Design the lower shell of a mains heating stirrer, 10,000 a year. Datum: the bench under the plate's centre, x right, y rearward, mm. The housing above has 3 mm walls ending at z 26, flanks at x ±79 and an R79 rear with a 72 mm flat at y 82. Its nose tip is at y -164, z 36.5, and the underside falls back at 33°. Its M4 threads face down at z 50, at (±66, -129) and (±44, 44). M3 screws hold a circuit board at z 17.2, at (-53, -92), (19, -103), (55, -19) and (-53, -19). The mains earth lead is bonded to the shell by an M4 screw from above, at (-20, 30), z 17.2. A 19 x 7 snap-in switch faces right at y -57.5, z 11.7, and a trimmer at y -37. A 12 mm rod with an M10 x 1.5 end stands at (65.5, 60, 25). Rubber feet, 11.5 across, hold it steady at 10° with 10 kg centred 222 mm up. Spills run down outside.

Pillars, lug, switch window and foot pockets in one shell suit die casting in A380, with one slide for the right flank. The floor is 3 mm thick.

At 10° the load's centre moves 39 mm. Feet at (±57, -104), (±61, 12) and (±29, 59) put the nearest tipping edge 57 mm from the centre.

Four pillars rise to z 50. Each is cored from below to leave 4 mm under the screw's head, so short screws do. A lip reaches 3 mm into the housing with 0.4 mm play. Except at the rod's lug, the shoulder stays 1.5 mm inside the housing's face, so drips fall clear.

The flanks are recessed to x 65, which keeps the switch inside the outline; its wall is thinned to 2.4 mm for the catches. The rod's lug stands outside the round rear. Its thread is 12 mm deep and blind, with about 2 mm of floor under the drill's tip. A hollow under the nose gives the fingers a grip.

The part in build123d (millimetres):

```python
"""Base."""

from functools import cache
from math import cos, radians, sin, tan
from build123d import *

UP = (Align.CENTER, Align.CENTER, Align.MIN)
CUT, FLIP = Mode.SUBTRACT, Rot(180, 0, 0)


def polar(r, angle):
    return r * cos(radians(angle)), r * sin(radians(angle))


def both(x, y):
    return [(x, y), (-x, y)]


HALF, SEAM, DECK, WALL, DRAFT = 79, 26, 63, 3, 3
NOSE_Y, NOSE_Z, SLOPE, SLOPE_L, CHIN = -164, 36.5, 50, 51, 33
VALLEY_Y, VALLEY_R, CORNER_R, EDGE_R = -93, 25, 10, 3
BACK_Y = 82
BACK_W = 72
SNAP_SINK = 0.6
PILLAR_Z = 50
PILLAR_T = 4
TAP_DEPTH = 7.5
CASE_SCREWS = both(66, -129) + both(44, 44)
BASE_EARTH = (-20, 30)
KNOB_UP, SLOPE_Y, SLOPE_Z = 26, *polar(1, SLOPE)
PANEL = Plane((0, NOSE_Y + KNOB_UP * SLOPE_Y, NOSE_Z + KNOB_UP * SLOPE_Z), x_dir=(1, 0, 0), z_dir=(0, -SLOPE_Z, SLOPE_Y))
ENGRAVE = 0.3
POT_TRAVEL = 270
LOW, SHOULDER, LIP, BASE_INSET, TAPER = 4, 25, 29, 1.5, 10
GATE_W, GATE_H = 58, 1  # land at the rear for the casting's gate
FLANK_X, FLANK_FRONT, FLANK_REAR, FLANK_TOP = 65, -88, 8, 17.5
GRIP_W, GRIP_Y, GRIP_TOP = 116, -116, 28.5
ROD, ROD_THREAD, LUG_X, LUG_FRONT, LUG_REAR, LUG_LOW = (65.5, 60), 10, 74, 36, 69, 7  # M10 x 1.5 for a support rod
ROD_DEPTH, ROD_RUN_OUT = 12, 2.5  # blind, so that a plain rod stops after 8 turns
LUG_POCKET = [(66.5, 37), (71, 37), (71, 52.5), (62, 52.5), (58, 56.5), (58, 66), (54, 66), (47.5, 59.5), (58, 49.5)]
FEET = both(57, -104) + both(61, 12) + both(29, 59)  # the last pair keeps a full vessel or the rod from tipping it
FOOT_D, FOOT_H, FOOT_PROUD = 11.5, 4.5, 2
STEM_D, BARB_D = 5, 6.4
SWITCH_Y = -57.5
SWITCH_Z = 11.7
SWITCH_W = 19
SWITCH_H = 7
TRIMMER_Y = -37
FLANK = Plane((FLANK_X + (SWITCH_Z - LOW) * tan(radians(DRAFT)), 0, SWITCH_Z), x_dir=(0, 1, 0), z_dir=(cos(radians(DRAFT)), 0, -sin(radians(DRAFT))))
BOARD_Z = SWITCH_Z + 5.5
BOARD_SCREWS = [(-53, -92), (19, -103), (55, -19), (-53, -19)]


def rod(d, z0, z1, mode=Mode.ADD):
    """A cylinder on the current locations, from z0 to z1."""
    with Locations((0, 0, z0)):
        Cylinder(d / 2, z1 - z0, align=UP, mode=mode)


def post(d0, d1, z0, z1, mode=Mode.ADD):
    """The same with draft: d0 at z0, d1 at z1."""
    with Locations((0, 0, z0)):
        Cone(d0 / 2, d1 / 2, z1 - z0, align=UP, mode=mode)


def block(width, height, z0, z1, mode=Mode.ADD):
    with Locations((0, 0, z0)):
        Box(width, height, z1 - z0, align=UP, mode=mode)


def tapped_hole(d, core, depth=TAP_DEPTH, run_out=2):
    """The room of a blind tapped hole that runs along +z."""
    with BuildPart() as hole:
        rod(d, 0, depth)
        rod(core, 0, depth + run_out)
        post(core, 0, depth + run_out, depth + run_out + 0.3 * core)
    return hole.part


def boss(z0, z1):
    """A cast boss, cored from z0 for an M4 thread."""
    with BuildPart() as form:
        post(8, 8 + 0.06 * (z1 - z0), z0, z1)
        post(3.2, 2.5, z0, z0 + 8, CUT)
    return form.part


def across(*points):
    """A side profile (y, z), run right across the product."""
    with BuildPart() as prism:
        with BuildSketch(Plane.YZ):
            Polygon(*points, align=None)
        extrude(amount=150, both=True)
    return prism.part


def under(z, inset=0):
    """All that lies under the height z, or under the sloping underside of the nose."""
    def chin(height):
        return NOSE_Y + (NOSE_Z - height) / tan(radians(CHIN)) + inset / sin(radians(CHIN)), height
    return across(chin(80), (chin(80)[0], -60), (150, -60), (150, z), chin(z))


def plan(inset):
    """The outline from above: straight flanks, a round rear and a flat for the sockets."""
    with BuildSketch() as outline:
        Circle(HALF - inset)
        Rectangle(2 * (HALF - inset), 180, align=(Align.CENTER, Align.MAX))
        Rectangle(BACK_W - 2 * inset, BACK_Y - inset, align=(Align.CENTER, Align.MIN))
        fillet(outline.vertices().filter_by(lambda v: v.Y > 50), 5)
    return outline.sketch


@cache
def hull(inset):
    """The housing's solid form, set in from its outer face."""
    skirt = 4
    nose = PANEL.from_local_coords((0, -KNOB_UP - 20, -inset))
    crest = PANEL.from_local_coords((0, SLOPE_L - KNOB_UP - 0.7 * inset, -inset))
    with BuildPart() as form:
        with BuildSketch(Plane.XY.offset(SEAM - skirt)):
            add(plan(inset - skirt * tan(radians(DRAFT))))
        extrude(amount=60, taper=DRAFT)
        with BuildSketch(Plane.YZ) as side:
            Polygon((nose.Y, nose.Z), (90, nose.Z), (90, DECK - inset), (VALLEY_Y, DECK - inset), (crest.Y, crest.Z), align=None)
            fillet(side.vertices().sort_by_distance((VALLEY_Y, DECK))[0], VALLEY_R)
        extrude(amount=90, both=True, mode=Mode.INTERSECT)
        front = form.faces().filter_by(PANEL)[0].edges().sort_by(Axis.X)
        fillet([front[0], front[-1]], CORNER_R - inset)
        top = form.faces().filter_by(lambda f: f.normal_at().Z > 0.9)
        fillet([e for e in top.edges() if sum(e in f.edges() for f in top) == 1], EDGE_R - inset / 2)
    return form.part


def grip(grow):
    """The finger hollow under the nose."""
    with BuildPart() as form:
        with BuildSketch(Plane.XY.offset(LOW)), Locations((0, GRIP_Y - 40)):
            RectangleRounded(GRIP_W + 2 * grow, 80 + 2 * grow, 20 + grow)
        extrude(amount=GRIP_TOP - LOW + grow, taper=15)
        fillet(form.faces().sort_by(Axis.Z)[-1].edges(), 8 + grow)
    return form.part


def flanks(grow):
    """The recesses between the legs."""
    x, front, rear = FLANK_X - grow, FLANK_FRONT - grow, FLANK_REAR + 0.4 * grow
    with BuildPart() as form:
        with BuildSketch(Plane.XY.offset(LOW)):
            Polygon((x, front), (x + 25, front), (x + 25, rear + 25), (x, rear), align=None)
        extrude(amount=FLANK_TOP - LOW + grow, taper=DRAFT)
        fillet(form.faces().sort_by(Axis.Z)[-1].edges(), 0.6 + grow / 2)
        mirror(about=Plane.YZ)
    return form.part


def lug():
    """The block at the rear right that takes the support rod."""
    with BuildPart() as form:
        with BuildSketch(Plane.XY.offset(SHOULDER)):
            Polygon((LUG_X - 12, LUG_FRONT - 12), (LUG_X, LUG_FRONT), (LUG_X, LUG_REAR - 4), (LUG_X - 4, LUG_REAR), (54, LUG_REAR), (38, LUG_REAR - 16), align=None)
        extrude(amount=LOW - SHOULDER, taper=2)
        add(across((LUG_FRONT - 14, LUG_LOW - 2), (LUG_FRONT - 14, 0), (LUG_REAR + 1, 0), (LUG_REAR + 1, LUG_LOW + 4.5)), mode=CUT)
        with Locations(ROD):
            post(7.5, 14.5, LUG_LOW - 1, LUG_LOW + 4.5)  # the floor of the rod's hole
    return form.part


def base_hollows():
    """All that is cored from below: the grip, the screw wells, and pockets for the feet and in the lug."""
    with BuildPart() as form:
        with BuildSketch(Plane.XY.offset(LOW)) as pocket:
            Polygon(*LUG_POCKET, align=None)
            fillet(pocket.vertices(), 1.5)
        extrude(amount=SHOULDER - WALL - LOW, taper=2)
        add(grip(0))
        with Locations(*CASE_SCREWS):
            post(10.4, 9, LOW, PILLAR_Z - PILLAR_T)
        with Locations(*FEET):
            post(FOOT_D + 0.6, FOOT_D + 0.4, FOOT_PROUD, FOOT_H)
            post(STEM_D + 0.2, STEM_D, FOOT_H, LOW + WALL)
    return form.part


def flank_openings():
    """The mains switch's window, and the screwdriver hole of the safety limit with its ticks."""
    with BuildPart() as form:
        with BuildSketch(Plane.XY.offset(-WALL)), Locations((SWITCH_Y, 0)):
            RectangleRounded(SWITCH_W + 0.3, SWITCH_H + 0.3, 0.4)
        extrude(amount=WALL, taper=-DRAFT - 2)
        with BuildSketch(Plane.XY.offset(-SNAP_SINK)), Locations((SWITCH_Y, 0)):
            RectangleRounded(SWITCH_W + 2.6, SWITCH_H + 2.8, 0.6)
        extrude(amount=SNAP_SINK, taper=-DRAFT - 2)
        with Locations((TRIMMER_Y, 0)):
            post(4.6, 5.2, -WALL, 0)
            with PolarLocations(4.2, 7, 90 - POT_TRAVEL / 2, POT_TRAVEL, endpoint=True):
                post(0.7, 1, -ENGRAVE, 0)
    return FLANK * form.part


@cache
def base_room():
    """The hollow inside, cut before the pillars and bosses are added, and the core of the rod's hole."""
    with BuildPart() as room:
        with BuildSketch(Plane.XY.offset(LIP)):
            add(plan(WALL + 1.9))
        extrude(amount=LOW + WALL - LIP, taper=TAPER - 2)
        add([under(0, WALL), flanks(WALL), grip(WALL)], mode=CUT)
        fillet(room.faces().sort_by(Axis.Z)[0].edges(), 1)
        with Locations(*FEET):
            post(BARB_D + 1.6, BARB_D + 2.4, LOW + WALL, LIP)
        with BuildSketch(Plane.XY.offset(LOW)), Locations(*CASE_SCREWS[:2]):
            Rectangle(26, 9)
        extrude(amount=LIP - LOW, taper=2, mode=CUT)
        with Locations(ROD):
            post(6.8, 8.2, SHOULDER - ROD_DEPTH, SHOULDER)
    return room.part


@cache
def base_casting():
    with BuildPart() as base:
        add(hull(WALL + 0.4))
        add(under(LIP, WALL), mode=Mode.INTERSECT)
        add(under(SHOULDER), mode=CUT)
        with BuildSketch(Plane.XY.offset(SHOULDER)):
            add(plan(BASE_INSET))
        extrude(amount=LOW - SHOULDER, taper=TAPER)
        with Locations((0, BACK_Y - BASE_INSET - 1)):
            block(GATE_W, 2, SHOULDER - GATE_H, SHOULDER)
        add([lug(), grip(WALL) & hull(WALL + 0.4)])
        add(flanks(0), mode=CUT)
        with Locations(*FEET):
            post(FOOT_D + 3, FOOT_D + 4, FOOT_PROUD, FLANK_TOP + 1)
        add(base_room(), mode=CUT)
        # pillars and bosses
        with Locations(*CASE_SCREWS):
            post(14.6, 13, LOW + 1, PILLAR_Z)
            post(4.8, 5.2, PILLAR_Z - PILLAR_T, PILLAR_Z, CUT)
        with Locations(*BOARD_SCREWS):
            post(6.8, 6, LOW + WALL, BOARD_Z)
        with Locations(Pos(*BASE_EARTH, BOARD_Z) * FLIP):
            add(boss(0, BOARD_Z - LOW - WALL))
        add(under(0), mode=CUT)
        add([base_hollows(), flank_openings()], mode=CUT)
    return base.part


with BuildPart() as base:
    add(base_casting())
    with Locations(*[Pos(*p, BOARD_Z) * FLIP for p in BOARD_SCREWS]):
        add(tapped_hole(3, 2.5), mode=CUT)
    with Locations(Pos(*BASE_EARTH, BOARD_Z) * FLIP):
        add(tapped_hole(4, 3.3), mode=CUT)
    with Locations(Pos(*ROD, SHOULDER) * FLIP):
        add(tapped_hole(ROD_THREAD, 8.5, ROD_DEPTH, ROD_RUN_OUT), mode=CUT)

result = base.part
```
